The hood is the coloured upper shell of a robotic lawn mower. Datum: on the ground under the axle; x forward, y left, z up, in mm.
- Sits on the body's ledge, 15 wide, along (166, 0, 170), (122, ±108, 176), (−5, ±151, 215), (−90, ±154, 188), (−198, ±147, 144), (−298, 0, 137).
- Held from below by 3.5 mm screws at (124, ±86), (−6, ±135), (−244, ±104). A handle liner's ears, 2.4 thick, lie under the front pair. The screws come up through pads on the body, with tops at z = 175.5, 215 and 139.5.
- Hand opening in the nose, 110 wide, back to x = 137.
- Carries a control panel, 128 × 58 with round ends, across x = −185, and two grilles between x = 8 and 99, y = ±87 to ±108. 2.9 mm screws from below hold the panel's ears at (−185, ±70), top at z = 209.4, and the grilles' at (32, ±86) and (68, ±81.5), tops at z = 238 and 224.5.
- Pocket for a pull-out key at x = −267 to −290, floor at z = 141, with a fuse socket, 9 × 22, through it. Two more 2.9 mm screws hold the socket's ears at (−272, ±27), top at z = 138.6.
- Clears a lid at z = 198; stays below z = 300.
- Sun, rain, a 50 N push on the panel.
- No screw or blemish visible from above. 20,000 a year.

The hood is all visible surface in full sun, so it is moulded in ASA, coloured through and unpainted. The wall is 3 mm.

Its lower edge follows the ledge with a 0.4 mm gap, and every pocket and all but four of the bosses end at or above that line, so the mould can part there. Each boss takes a thread-forming screw from below. The pilot holes run up to the wall's inner face and end along its slope, which leaves 3 mm of plastic over them and an unbroken face. Holes 1 mm shorter would leave about 4 mm, a third more than the wall, and probably a sink mark, which the brief rules out.

The bosses' own walls could show in the same way: they are 2.25 mm thick at the 3.5 mm screws and 1.9 mm at the 2.9 mm ones, 75% and 63% of the hood's wall where 60% is usual, and the draft brings the thickest to 2.6 mm at its foot. So a groove 1 mm deep and about 1.2 mm wide runs in the wall's inner face round the foot of each boss. In a section square to the wall, the largest circle that fits where a plain boss of 60% meets it is 3 + 1.8² / 12 = 3.3 mm across. At 2.6 mm it would be 3 + 2.6² / 12 = 3.6 mm; with the groove, whose floor lies 2 mm under the face, it is 3.3 mm again. That holds where a boss stands square to the wall. At the 3.5 mm screws the wall slopes by 45 to 54°, and on the uphill side of each boss the circle touches the boss below the groove, which does not shrink it: it is 4.0 to 4.3 mm across, where a plain boss of 60% would have up to 3.7 mm. So a sink mark is still likely at these six, which the brief rules out. Before the mould is made, their walls must be thinned on that side, over the whole height, to 1.8 mm at the foot; the model below does not have this yet. A groove 2 mm wide would leave a fin of 0.3 mm at the window by the grilles' front screws, where this one leaves 1 mm. At their rear screws it opens into the window's edge, 2 mm under the face and out of sight.
 The front pair of bosses ends 2.4 mm higher, to leave room for the handle liner's ears. The middle and rear pairs reach past the edge's line to the body's pads, at z = 215 and 139.5. Trimmed along that line, they would end about 0.4 and 0.3 mm above the pads, and their screws would pull the hood down and close the gap. The core alone forms them, so the mould still parts at the edge.

The panel's window is 0.2 mm larger than the panel all round. The key's pocket is wider at its mouth, and its 2.4 mm floor has two 5 mm drains, because rain will collect there. The feed point is a small pad under that floor, where the scar stays hidden.

A lip 1.2 mm proud runs round the hand opening.

CAD program (build123d, mm):

```python
"""Hood."""

from functools import cache
from math import atan2, cos, hypot, radians, sin, tan
from build123d import *

WALL = 3.0  # of the hood
THIN = 2.4  # of the key's pocket, and of the liner's and the panel's ears
DRAFT = 1.0
LEAD_IN = 0.4
SIDES = (-1, 1)  # right, left
UP, DOWN = (0, 0, 1), (0, 0, -1)
PILOT = {2.9: 2.3, 3.5: 2.8, 4.2: 3.3}
BOSS = {2.9: 6.2, 3.5: 7.4, 4.2: 8.6}
FOOT_GROOVE = (1.5, 1)  # in the wall round each boss: width, of which the draft takes about 0.3, and depth
SEAM = [(-360, 137), (-300, 137), (-250, 139), (-200, 144), (-165, 153), (-125, 170), (-90, 188), (-50, 207), (-5, 215),
        (41, 205), (86, 187), (130, 174), (170, 170), (260, 170)]
SEAM_GAP = 0.4
HOOD_ROWS = [
    (-306, 127, 42, 120, 8, 62, 113, 83, 94, 1),
    (-288, 149, 51, 142, 9, 79, 129, 105, 99, 2),
    (-258, 179, 62, 173, 10, 101, 151, 131, 106, 3),
    (-220, 210, 69, 207, 10, 115, 175, 150, 114, 4),
    (-180, 236, 72, 233, 9, 121, 196, 160, 124, 4),
    (-140, 254, 72, 251, 7, 121, 218, 164, 139, 4),
    (-95, 267, 72, 264, 4, 119, 239, 165, 163, 3),
    (-50, 271, 70, 269, 1, 113, 253, 165, 186, 3),
    (-5, 271, 66, 268, 0, 103, 258, 165, 197, 3),
    (40, 267, 62, 262, 0, 91, 251, 156, 192, 2),
    (80, 254, 57, 248, 0, 88, 234, 140, 177, 2),
    (115, 232, 52, 226, 0, 93, 207, 121, 159, 2),
    (146, 200, 46, 194, 0, 94, 174, 110, 140, 1),
    (172, 159, 40, 154, 0, 90, 136, 104, 110, 1),
]
BROW_BLEND = 4
NOSE_NOTCH = [(190, 115), (137, 55, 9), (139.5, 0, 500)]  # left half, in plan
NOSE_LIP, LIP_PROUD = [(56, 27, 20), (104, -40)], 1.2  # the raised lip round it: y and distance up the slope, left half
LIP_AT, LIP_SLOPE = (152, 0, 191), 55
HOOD_SCREWS = [(124, 86, 175.5), (-6, 135, 215), (-244, 104, 139.5)]  # x, y, top of the body's pad
GRILLE_REAR, GRILLE_HEEL, GRILLE_TIP = (8, 100), (22, 107), (99, 94)
GRILLE_OUTER, GRILLE_INNER = (60, 102), (58, 87.5)
GRILLE_SCREWS = [(32, 86, 238), (68, 81.5, 224.5)]
PANEL_X = -185
PANEL_W = 128
PANEL_L = 58
PANEL_Z = 207
PANEL_EAR_Y = 70
KEY_PLAN = [(-267, 14, 7), (-290, 20, 3)]  # left half
KEY_Z, FUSE_X, SOCKET_EAR_Y = 141, -272, 27
GATE_PAD, KEY_DRAIN, DRAIN_D = (-283, 0, 137.4), (-283, 11), 5  # in the floor of the key's pocket


def slope(angle=DRAFT):
    return tan(radians(angle))


def both(points):
    """Points of the left side, with their mirror images."""
    return [(p[0], side * p[1], *p[2:]) for p in points for side in SIDES]


def outline(half):
    """A closed outline from its left half."""
    return [*half, *((x, -y, *r) for x, y, *r in reversed(half) if y)]


def facing(half):
    """A closed cross profile (y, z) from its left half."""
    return [*half, *((-y, *rest) for y, *rest in reversed(half) if y)]


def peg(at, d, length, way=UP, draft=0.5):
    """A round boss or core pin, d across at its foot and narrowing along its way."""
    plane = Plane(at, z_dir=way)
    return Solid.make_cone(d / 2, d / 2 - length * slope(draft), length, plane) if draft else Solid.make_cylinder(d / 2, length, plane)


def polygon(points, r=0):
    """A face in XY; r rounds all corners, a third number only that one."""
    with BuildSketch() as sketch:
        area = sum(a[0] * b[1] - a[1] * b[0] for a, b in zip(points, [*points[1:], points[0]]))
        Polygon(*[p[:2] for p in (points if area > 0 else points[::-1])], align=None)
        for p in points:
            if radius := p[2] if len(p) > 2 else r:
                fillet(sketch.vertices().sort_by_distance((*p[:2], 0))[0], radius)
    return sketch.face()


def stadium(w, h, x=0.0, y=0.0, turn=0):
    with BuildSketch() as sketch:
        with Locations((x, y)):
            SlotOverall(w, h, rotation=turn)
    return sketch.face()


def grown(face, by):
    return Face(face.outer_wire().offset_2d(by)) if by else face


def prism(face, z0, z1, draft=DRAFT, plane=Plane.XY):
    """The face at height z0 over the plane, narrowing toward z1."""
    face = face.moved(Pos(0, 0, z0))
    if face.normal_at().Z * (z1 - z0) < 0:
        face = -face
    solid = Solid.extrude_taper(face, (0, 0, z1 - z0), draft) if draft else Solid.extrude(face, (0, 0, z1 - z0))
    return solid.moved(plane.location)


def block(x0, x1, y0, y1, z0, z1):
    return Solid.make_box(abs(x1 - x0), abs(y1 - y0), abs(z1 - z0), Plane((min(x0, x1), min(y0, y1), min(z0, z1))))


def post(at, d, length, way=UP, draft=0.5):
    """A boss that is d across at its free end, and widens along its way to the wall."""
    return peg(at, d, length, way, -draft)


def seat_bore(at, d, depth, way=UP, draft=0.0):
    """A bore from its mouth inward, with a lead-in."""
    r = d / 2
    return turned([(0, 0), (r + LEAD_IN, 0), (r, LEAD_IN), (r - depth * slope(draft), depth), (0, depth)]).moved(Plane(at, z_dir=way).location)


def pilot(at, size, depth, way=UP):
    """The cored hole for a thread-forming screw."""
    return seat_bore(at, PILOT[size] + 0.1, depth, way, 0.5)


def turned(profile, r=0, angle=360):
    """A profile (radius, z) revolved about Z."""
    return Solid.revolve(polygon(profile, r).moved(Plane.XZ.location), angle, Axis.Z)


@cache
def seam_line():
    return Edge.make_spline([(x, 0, z) for x, z in SEAM], parameters=[x for x, _ in SEAM])


@cache
def under_seam(lift=0.0):
    """All that lies below the seam."""
    top = seam_line().moved(Pos(0, -260, lift))
    a, b = top @ 0, top @ 1
    corners = [b, Vector(b.X, b.Y, -20), Vector(a.X, a.Y, -20), a]
    return Solid.extrude(Face(Wire([top, *(Edge.make_line(p, q) for p, q in zip(corners, corners[1:]))])), (0, 520, 0))


def hood_section(row):
    """Control points of the left half: crown, band, shoulder, brow blend and flank, each a parabola."""
    x, crown, band_y, band_z, crease, brow_y, brow_z, foot_y, foot_z, bulge = row
    band, brow, foot = Vector(x, band_y, band_z), Vector(x, brow_y, brow_z), Vector(x, foot_y, foot_z)
    fall = tan(atan2(2 * (crown - band_z), band_y) + radians(crease))
    shoulder = band + Vector(0, 1, -fall) * ((brow_y - band_y) / 2)
    flank = (brow + foot) / 2 + Vector(1, 0, 0).cross(foot - brow).normalized() * (2 * bulge)
    before, after = (brow + (p - brow).normalized() * BROW_BLEND for p in (shoulder, flank))
    return [Vector(x, 0, 2 * crown - band_z), band, shoulder, before, brow, after, flank, foot]


@cache
def hood_form(inset=0.0):
    """The hood as a solid that runs on below the seam; inset: that far under its surface."""
    net = [hood_section(row) for row in HOOD_ROWS]
    sections = []
    for i, points in enumerate(net):
        back, ahead = net[max(i - 1, 0)], net[min(i + 1, len(net) - 1)]
        moved = []
        for j, p in enumerate(points):
            inner = points[j - 1] if j else points[1] - Vector(0, 2 * points[1].Y, 0)
            outer = points[min(j + 1, len(points) - 1)]
            way = (p - inner).normalized() + ((outer - p).normalized() if outer != p else Vector())
            normal = Vector(1, 0, 0).cross(way).normalized()
            run = ahead[j] - back[j]
            moved.append(p - normal * (inset * hypot(1, run.dot(normal) / run.X)) + Vector((0.2 * inset * ((i > 0) - (i < len(net) - 1))), 0, 0))
        full = [Vector(p.X, -p.Y, p.Z) for p in moved[:0:-1]] + moved
        floor = [Vector(p.X, p.Y, 70 - inset) for p in (full[-1], full[0])]
        corners = [full[-1], *floor, full[0]]
        sections.append(Wire([*(Edge.make_bezier(*full[k:k + 3]) for k in range(0, len(full) - 1, 2)), *(Edge.make_line(a, b) for a, b in zip(corners, corners[1:]))]))
    return Solid.make_loft(sections)


def grille_plan(grow=0.0):
    """A lens with a blunt heel."""
    with BuildSketch() as plan:
        with BuildLine():
            RadiusArc(GRILLE_REAR, GRILLE_HEEL, 18)
            ThreePointArc(GRILLE_HEEL, GRILLE_OUTER, GRILLE_TIP)
            ThreePointArc(GRILLE_TIP, GRILLE_INNER, GRILLE_REAR)
        make_face()
        if grow:
            offset(amount=grow)
    return plan.face()


def panel_plan(grow=0.0):
    return stadium(PANEL_W + 2 * grow, PANEL_L + 2 * grow, PANEL_X, 0, 90)


def key_pocket(grow=0.0):
    """The key's pocket in the hood, wider at its mouth."""
    return prism(grown(polygon(outline(KEY_PLAN)), 0.7 + grow), 185, KEY_Z - grow, 0.5)


def nose_lip():
    """The raised, bevelled lip round the handle's mouth."""
    plane = Plane(LIP_AT, x_dir=(0, 1, 0), z_dir=(sin(radians(LIP_SLOPE)), 0, cos(radians(LIP_SLOPE))))
    return prism(polygon(facing(NOSE_LIP)), -22, 8, 20, plane) & hood_form(-LIP_PROUD)


def hood_bosses():
    """Screw size, x, y and the boss's lower end."""
    ear = [THIN] + [0] * (len(HOOD_SCREWS) - 1)  # the handle liner's ears lie under the front pair
    return [*((3.5, *at) for at in both([(x, y, z + t) for (x, y, z), t in zip(HOOD_SCREWS, ear)])),
            *((2.9, *at) for at in both([*GRILLE_SCREWS, (PANEL_X, PANEL_EAR_Y, PANEL_Z + THIN), (FUSE_X, SOCKET_EAR_Y, KEY_Z - THIN)]))]


def foot_groove(size, at):
    """Thins the wall round a boss's foot, against sink marks; its inner side lies within the boss."""
    width, depth = FOOT_GROOVE
    return peg(at, BOSS[size] + 2 * width, 45).cut(peg(at, BOSS[size] - 2, 45, UP, 0)) & hood_form(WALL - depth)


@cache
def make_hood():
    window = prism(grille_plan(0.7), 200, 270, 0)
    # The wall's inner face ends the bosses' holes
    bosses = [post(at, BOSS[size], 45).cut(pilot(at, size, 30)) for size, *at in hood_bosses()]
    with BuildPart() as hood:
        add(hood_form())
        add(nose_lip())
        add(hood_form(WALL).fuse(*(foot_groove(size, at) for size, *at in hood_bosses())).cut(key_pocket(THIN), *bosses), mode=Mode.SUBTRACT)
        # The cut along the seam spares the bosses that stand on the body's pads
        add(under_seam(SEAM_GAP).cut(*(peg((x, y, z - 1), 10, 5, UP, 0) for x, y, z in both(HOOD_SCREWS))), mode=Mode.SUBTRACT)
        add([prism(polygon(outline(NOSE_NOTCH)), 150, 230, 0), window, window.mirror(Plane.XZ), prism(panel_plan(0.2), 200, 270, 0), key_pocket()], mode=Mode.SUBTRACT)
        add(post(GATE_PAD, 7, 2))
        add([peg((x, y, KEY_Z + 1), DRAIN_D, 5, DOWN, 0) for x, y in both([KEY_DRAIN])], mode=Mode.SUBTRACT)
        add(block(FUSE_X - 4.8, FUSE_X + 4.8, -11.3, 11.3, KEY_Z - 5, KEY_Z + 1), mode=Mode.SUBTRACT)
    return hood.part


result = make_hood()
```
